- Fairs the starboard wing of a drone into its fuselage and holds the joint at which the wing comes off daily.
- Datum: x aft from the nose, y to starboard, z up. The wing's end face is at y 89, its aerofoil from x 236 to 468, 13 % thick.
- Inboard it is bonded to the fuselage shell at y 74.
- Two carbon tubes pass through along y: 16 mm at x 314, z 180, and 10 mm at x 394, z 176.5, both h9. Play at most 0.1 mm at +20 °C.
- The wing brings a tongue 14 wide, 7 high and 16 long at x 280, z 175, with an upright M3 thread at y 80. It must be locked from below.
- It holds a power socket (flange 34 × 16, screws 25 apart) at x 343 and a signal socket (16 × 7.4) at x 373, both at z 175.5.
- One rotor alone loads the larger tube with up to 102 N and the smaller with up to 103 N.
- −20 to +35 °C; 120 a year.

This piece is half fairing and half bearing block. Sintered PA12 gives the free blend, the hollow inside and every seat in one piece.

The outer skin stands 2 mm proud of the wing's aerofoil and runs out into the fuselage. Behind it the piece is hollow, with about 1.4 mm of wall at the rim and a 1.2 mm end face. Sleeves with about 1.3 mm of wall, 1.1 mm after reaming, surround the tubes, and 1.5 mm webs tie them to the skin.

Sintered bores can't hold 0.1 mm, so the seats are reamed to 16.05 and 10.05 mm, with a small lead-in. The program draws them as they are printed, at 15.6 and 9.6 mm. Printed at the finished size, a bore that sinters wide would leave the reamer nothing to cut; now one that comes out 0.3 mm wide still leaves it 0.15 mm. At 13.5 mm of length the rear one sees 103 / (13.5 × 10) = 0.8 MPa.

Frost is a weak spot. At −20 °C the nylon takes 16.05 × 0.00011 × 40 = 0.07 mm off the larger seat. That leaves 15.98 mm, which pinches a tube of full size by 0.02 mm. A wider seat is no cure: the 0.043 mm that h9 allows the tube and the 0.07 mm of frost make 0.11 mm, more than the play allowed. The tube's designer is therefore asked to have the larger tube sanded to 15.95–15.97 mm over its whole length. That leaves it 0.01 mm free at −20 °C, and still keeps the play at +20 °C within 0.1 mm. The smaller seat loses 0.044 mm and stays just free.

The tongue's slot leaves 0.3 mm fore and aft, 0.4 mm above and 0.3 mm below, where its floor lies at z 171.2. The tubes set the wing's height, so on a floor level with its underside a tongue that sinters 0.2 mm low would jam. Below the floor a 6.2 mm bore takes a steel sleeve 4 mm long, so the lock screw clamps metal and not creeping nylon. The sleeve is bonded in with the wing in place: the lock screw draws it up against the tongue, both waxed, until the glue has set. It then stands about 0.3 mm above the floor. A replacement wing needs its sleeve set anew. The power socket lies in a recess 4 mm deep, with pilot holes for tapping screws.

CAD program (CadQuery, mm):

```python
"""Right shoulder."""

import cadquery as cq
from math import acos, copysign, cos, hypot, pi, radians, sin, sqrt, tan

AFT, OUT, UP = cq.Vector(1, 0, 0), cq.Vector(0, 1, 0), cq.Vector(0, 0, 1)
FAR = 1200
PLAY, SLIDE = 0.2, 0.4  # in a sintered piece: a bond line, and a sliding fit
PILOT_D = 1.7
HULL_ROWS = [(0, 0, 150, 150, 2.2), (15, 23, 126, 170, 2.3), (60, 48, 90, 191, 2.5), (140, 65, 71, 207, 2.7),
             (250, 72, 68, 213, 2.8), (400, 71, 73, 213, 2.8), (607, 63, 81, 203, 2.8), (760, 49, 105, 189, 2.7),
             (860, 37, 121, 177, 2.6), (914, 26, 130, 167, 2.4), (940, 0, 149, 149, 2.2)]
HULL_L = HULL_ROWS[-1][0]
NOSE_SEAM = 252
SHOULDER_STEP, SHOULDER_ROOM = 2, [(87.8, 0.6), (52, 2.5)]  # how far the shoulder, and its hollow at y, stand out of the aerofoil
SHOULDER_Y = 74  # a bonded joint lets the shell pack closely in the printer
FRAME_T = 1.5  # ring frames under the joiners
XT60 = (15.6, 8.2, 16)
WING_Z, DIHEDRAL, CAMBER, EDGE = 169, 1.5, 0.03, 1.0
ROOT_Y, CUFF_Y = 89, 104
JOINT_Y = 505  # a bonded joint fits the panels to the printer
INNER_ROWS = [(ROOT_Y, 236, 468, 0.13), (JOINT_Y, 236, 458, 0.12)]
RIB = 0.9
MAIN_JOINER, REAR_JOINER = (314, 180, 16), (394, 176.5, 10)  # x, z, diameter
JOINER_FIT, REAMING = 0.05, 0.45  # play in the reamed seats; what their printed bores leave for the reamer
SKIN_SEAM_X = 421
LOCK_X, LOCK_Y, LOCK_Z, TONGUE, LOCK_SLEEVE_D = 280, 80, 175, (14, 16, 7), 6
PLUG_X, PLUG_Z, PLUG_SINK = 343, 175.5, 4
PLUG_FLANGE = (34, 16)
PLUG_SCREWS = 25
MICRO_FIT, MICRO_FIT_X = (16, 7.4, 16), 373  # Micro-Fit 3.0, two rows of five


def rod(x, y, z, d, length):
    """A cylinder that runs inboard from y."""
    return cq.Workplane("XZ", origin=(x, y, z)).circle(d / 2).extrude(length)


def block(x=(-FAR, FAR), y=(-FAR, FAR), z=(-FAR, FAR)):
    return (cq.Workplane("XY", origin=(x[0], y[0], z[0]))
            .box(x[1] - x[0], y[1] - y[0], z[1] - z[0], centered=False))


def about(middle, width):
    return middle - width / 2, middle + width / 2


def pad(x, length, width, radius, depth):
    """A rounded rectangle on the root face, running inboard."""
    return (cq.Workplane("XZ", origin=(x, ROOT_Y, PLUG_Z))
            .rect(length, width).extrude(depth).edges("|Y").fillet(radius))


def curve(points, closed=False):
    return cq.Edge.makeSpline(points, periodic=closed, parameters=list(range(len(points) + closed)))


def skin(wires, ruled=False):
    """The curved faces through closed wires, without the flat ends."""
    return [face for face in cq.Solid.makeLoft(wires, ruled).Faces() if face.geomType() != "PLANE"]


def hull_row(x, inset=0):
    """Half width, bottom, top and fullness at x, faired through the rows and round at both ends."""
    if inset:
        row, ahead = hull_row(x), hull_row(x - 0.1)
        return [v + way * inset * hypot(1, (v - w) / 0.1) for v, w, way in zip(row, ahead, (-1, 1, -1, 0))]
    turns = [acos(1 - 2 * row[0] / HULL_L) for row in HULL_ROWS]
    turn, last = acos(1 - 2 * x / HULL_L), len(turns) - 1
    k = min(sum(t <= turn for t in turns), last) - 1
    step = turns[k + 1] - turns[k]
    t = (turn - turns[k]) / step

    def slope(j, i):
        a, b = max(j - 1, 0), min(j + 1, last)
        return step * (HULL_ROWS[b][i] - HULL_ROWS[a][i]) / (turns[b] - turns[a])

    return [(1 - t) ** 2 * ((1 + 2 * t) * HULL_ROWS[k][i] + t * slope(k, i))
            + t * t * ((3 - 2 * t) * HULL_ROWS[k + 1][i] + (t - 1) * slope(k + 1, i)) for i in range(1, 5)]


def hull_y(x, z, inset=0):
    half, bottom, top, n = hull_row(x, inset)
    return half * (1 - abs((2 * z - top - bottom) / (top - bottom)) ** n) ** (1 / n)


def foil_point(row, u):
    """A point of an aerofoil (span, leading edge, trailing edge, thickness, camber, height); u runs from 1 at the
    upper trailing edge through 0 at the nose to -1."""
    span, lead, trail, thick, camber, height = row
    chord, f = trail - lead, 1 - cos(u * pi / 2)
    half = 5 * thick * chord * (0.2969 * sqrt(f) - 0.126 * f - 0.3516 * f ** 2 + 0.2843 * f ** 3 - 0.1036 * f ** 4)  # NACA four-digit
    mean = camber * chord * f * (1 - f) * (5.3 - 3 * f)
    return cq.Vector(lead + f * chord, span, height + mean + copysign(half + EDGE / 2 * f, u))


def foil_normal(row, u):
    return (foil_point(row, min(u + 0.01, 1)) - foil_point(row, max(u - 0.01, -1))).cross(OUT).normalized()


def foil(row, grow):
    """An aerofoil's outline, standing out by grow."""
    points = [foil_point(row, k / 12) + foil_normal(row, k / 12) * grow for k in range(12, -13, -1)]
    return cq.Wire.assembleEdges([curve(points), cq.Edge.makeLine(points[-1], points[0])])


def chord_z(y):
    return WING_Z + (y - CUFF_Y) * tan(radians(DIHEDRAL))


def wing_row(y):
    """The row at that span, on the straight line between its neighbours."""
    a, b = INNER_ROWS
    return (*(p + (q - p) * (y - a[0]) / (b[0] - a[0]) for p, q in zip(a, b)), CAMBER, chord_z(y))


def shoulder():
    """The blend from the starboard wing root into the fuselage."""
    row, rings = wing_row(ROOT_Y), [[] for _ in range(4)]
    rim = [(foil_point(row, u), foil_normal(row, u), u) for u in (sin(k * pi / 28) for k in range(13, -14, -1))]
    tail = (foil_point(row, 1) + foil_point(row, -1)) * 0.5
    rim = [(tail, AFT, 1), (tail, (AFT + UP * 2).normalized(), 1), *rim, (tail, (AFT - UP * 2).normalized(), -1)]
    for point, normal, u in rim:
        reach = 6 + 9 * sin(min(abs(u) * 1.6, 1) * pi / 2) ** 2
        root = point + normal * SHOULDER_STEP
        corner, foot = (cq.Vector(p.x, hull_y(p.x, p.z, sink), p.z) for p, sink in ((root, 0), (root + normal * reach, 0.7)))
        for ring, t in zip(rings, (0, 0.5, 1)):
            ring.append(root * (1 - t) ** 2 + corner * (2 * t * (1 - t)) + foot * (t * t))
        rings[3].append(cq.Vector(foot.x, 25, foot.z))
    wires = [cq.Wire.assembleEdges([curve(ring, closed=True)]) for ring in rings]
    shell = cq.Shell.makeShell([cq.Face.makeFromWires(wires[0]), *skin(wires[:3]), *skin(wires[2:], ruled=True),
                                cq.Face.makeFromWires(wires[3])])
    return cq.Workplane(obj=cq.Solid.makeSolid(shell))


def shoulder_room():
    """The shoulder's hollow, less the frames, tubes and seats that stand in it."""
    hollow = cq.Solid.makeLoft([foil(wing_row(y), grow) for y, grow in SHOULDER_ROOM], True)
    room = cq.Workplane(obj=hollow).intersect(block(x=(NOSE_SEAM + 4, SKIN_SEAM_X + 40)))
    for x, z, d in (MAIN_JOINER, REAR_JOINER):
        room = room.cut(block(x=about(x, FRAME_T))).cut(rod(x, ROOT_Y, z, d + SLIDE + 2 * RIB, ROOT_Y))
    return (
        room
        .cut(pad(PLUG_X, PLUG_FLANGE[0] + 3, PLUG_FLANGE[1] + 3, 3, PLUG_SINK + 4))
        .cut(pad(MICRO_FIT_X, MICRO_FIT[0] + 2.6, MICRO_FIT[1] + 2.6, 3, PLUG_SINK + 4))
        .cut(block(about(LOCK_X, TONGUE[0] + 3), (SHOULDER_Y + 0.5, ROOT_Y), (LOCK_Z - 18, LOCK_Z + TONGUE[2] / 2 + 1.5)))
    )


def cut_joiner_lands(part):
    """The joiners' close seats on one side of the wing joint, printed undersize to be reamed in one jig, each with a lead-in"""
    for x, z, joiner_d in (MAIN_JOINER, REAR_JOINER):
        d = joiner_d + JOINER_FIT
        lead_in = cq.Solid.makeCone(d / 2 + 1, d / 2 - 0.5, 1.5, cq.Vector(x, ROOT_Y + 0.5, z), cq.Vector(0, -1, 0))
        part = (
            part
            .cut(rod(x, ROOT_Y + 1, z, d - REAMING, 20))
            .cut(cq.Workplane(obj=lead_in))
            .cut(rod(x, SHOULDER_Y + 1, z, joiner_d + SLIDE, 5))
        )
    return part


def cut_plug_seat(part):
    """The recess, windows and pilot holes for a wing's two sockets"""
    part = part.cut(pad(PLUG_X, PLUG_FLANGE[0] + 0.6, PLUG_FLANGE[1] + 0.6, 1.5, PLUG_SINK))
    for x, size in ((PLUG_X, XT60), (MICRO_FIT_X, MICRO_FIT)):
        part = part.cut(pad(x, size[0] + PLAY, size[1] + PLAY, 2, size[2]))
    for x in about(PLUG_X, PLUG_SCREWS):
        part = part.cut(rod(x, ROOT_Y, PLUG_Z, PILOT_D, PLUG_SINK + 7))
    return part


LOCK_SEAT_Z = LOCK_Z - TONGUE[2] / 2 - 4


def cut_lock_slot(part):
    """The slot for a wing's tongue, and the way of its screw from below. The screw clamps a metal sleeve to the tongue's insert"""
    # The joiners set the tongue's height, so it clears the floor too
    slot = block(about(LOCK_X, TONGUE[0] + 0.6), (ROOT_Y - TONGUE[1] - 0.5, ROOT_Y + 5),
                 (LOCK_Z - TONGUE[2] / 2 - 0.3, LOCK_Z + TONGUE[2] / 2 + 0.4))
    sleeve = cq.Workplane("XY", origin=(LOCK_X, LOCK_Y, LOCK_Z)).circle((LOCK_SLEEVE_D + PLAY) / 2).extrude(-20)
    screw = cq.Workplane("XY", origin=(LOCK_X, LOCK_Y, LOCK_SEAT_Z)).circle(7 / 2).extrude(-20)
    return part.cut(slot).cut(sleeve).cut(screw)


def make_right_shoulder():
    """It holds the wing's sockets and lock; the joiners line it up while it is bonded on."""
    part = shoulder().intersect(block(y=(SHOULDER_Y, FAR))).cut(shoulder_room())
    return cut_lock_slot(cut_plug_seat(cut_joiner_lands(part)))


result = make_right_shoulder()
```
